A test machine's controls sit on a plate sunk into its sloping front, out of the way of elbows. This part holds that plate. All positions are from the window's centre, x to the right, y up the slope.

- The front is 1.5 mm steel with a 350 x 175 window. The part joins its back permanently.
- The control plate is 346 x 171 x 1.5. Its face must lie 10 below the front's outer face. Four M5 screws on 334 x 157 hold it, turned from the front.
- Behind the plate hang a touch panel case, 191 x 137 at (-38, -6), a stop button's contacts, 30 x 38 at (118, 35), and a switch, 22 x 30 at (118, -33). All go in from the front, mounted on the plate.
- A hand may lean on the plate with 200 N.
- Yearly need: 100.

Joining the front permanently means welding, so the tray is the same kind of material: DC01 steel, 1.5 thick, laser cut and bent, then coated with the cabinet.

Four short rims stand round a flat frame. Inside they measure 350 x 175, flush with the window, and they meet the front's back face. They are 10 deep inside: add the front's 1.5, take off the plate's 1.5, and the plate's face lies 10 down.

The opening is 324 x 152. It passes the touch panel case with 1.5 to spare at its lower edge, and leaves the plate a ledge 9.5 wide along the long sides and 11 at the ends to carry a leaning hand. Corners of radius 22 leave metal for the four M5 nuts, pressed into 6.4 holes because nobody can hold a loose nut behind the tray.

The model, in FreeCAD:

```python
"""Panel tray. Its back lies on z = 0; its four rims are welded behind the window."""

import math

import FreeCAD as App
import Part
from FreeCAD import Vector

CLINCH = {4: (5.4, 7.9, 2), 5: (6.4, 8.7, 2), 6: (8.7, 11, 4)}  # hole, body, high


def four(a, b):
    return [(i * a / 2, j * b / 2) for i, j in ((-1, -1), (1, -1), (1, 1), (-1, 1))]


SHEET = 1.5
BEND_R = 1.5
WINDOW, RECESS = (350, 175), 10
TRAY_OPENING, TRAY_CORNER = (324, 152), 22
CONTROL_SCREWS = four(334, 157)

XZ = App.Rotation(Vector(1, 0, 0), 90)
YZ = App.Rotation(Vector(1, 1, 1), 120)


def inner_line(points):
    """The inside of a bent sheet whose outside follows the line; the metal lies to the left."""
    left = [Vector(a.y - b.y, b.x - a.x, 0).normalize() for a, b in zip(points, points[1:])]
    return [p + (a + b) * (SHEET / (1 + a.dot(b))) for p, a, b in zip(points, left[:1] + left, left + left[-1:])]


def fillet_polyline(points, radius):
    """The edges of an open line with its corners rounded."""
    edges, start = [], points[0]
    for before, corner, after in zip(points, points[1:], points[2:]):
        u = (before - corner).normalize()
        v = (after - corner).normalize()
        half = u.getAngle(v) / 2
        first = corner + u * (radius / math.tan(half))
        last = corner + v * (radius / math.tan(half))
        middle = corner + (u + v).normalize() * (radius / math.sin(half) - radius)
        edges.append(Part.LineSegment(start, first).toShape())
        edges.append(Part.Arc(first, middle, last).toShape())
        start = last
    edges.append(Part.LineSegment(start, points[-1]).toShape())
    return edges


def bent_sheet(plane, line, width):
    """The section is drawn in XY, extruded evenly both ways and turned to its plane."""
    outside = [Vector(x, y, 0) for x, y in line]
    inside = inner_line(outside)
    edges = fillet_polyline(outside, BEND_R + SHEET)
    edges.append(Part.LineSegment(outside[-1], inside[-1]).toShape())
    edges += fillet_polyline(inside[::-1], BEND_R)
    edges.append(Part.LineSegment(inside[0], outside[0]).toShape())
    sheet = Part.Face(Part.Wire(edges)).extrude(Vector(0, 0, width))
    sheet.translate(Vector(0, 0, -width / 2))
    return sheet.transformed(App.Placement(Vector(0, 0, 0), plane).toMatrix())


(a, b), high = (w / 2 + SHEET for w in WINDOW), RECESS + SHEET
tray = bent_sheet(XZ, [(-a, high), (-a, 0), (a, 0), (a, high)], WINDOW[1] - 2 * BEND_R)
tray = tray.fuse(bent_sheet(YZ, [(-b, high), (-b, 0), (b, 0), (b, high)], WINDOW[0] - 2 * BEND_R))
tray = tray.removeSplitter()

length, width = TRAY_OPENING
opening = Part.makeBox(length, width, SHEET, Vector(-length / 2, -width / 2, 0))
opening = opening.makeFillet(TRAY_CORNER, [e for e in opening.Edges if abs(e.Length - SHEET) < 1e-6])
holes = [Part.makeCylinder(CLINCH[5][0] / 2, SHEET, Vector(x, y, 0)) for x, y in CONTROL_SCREWS]
tray = tray.cut([opening] + holes)

result = tray.removeSplitter()
Part.show(result)
```
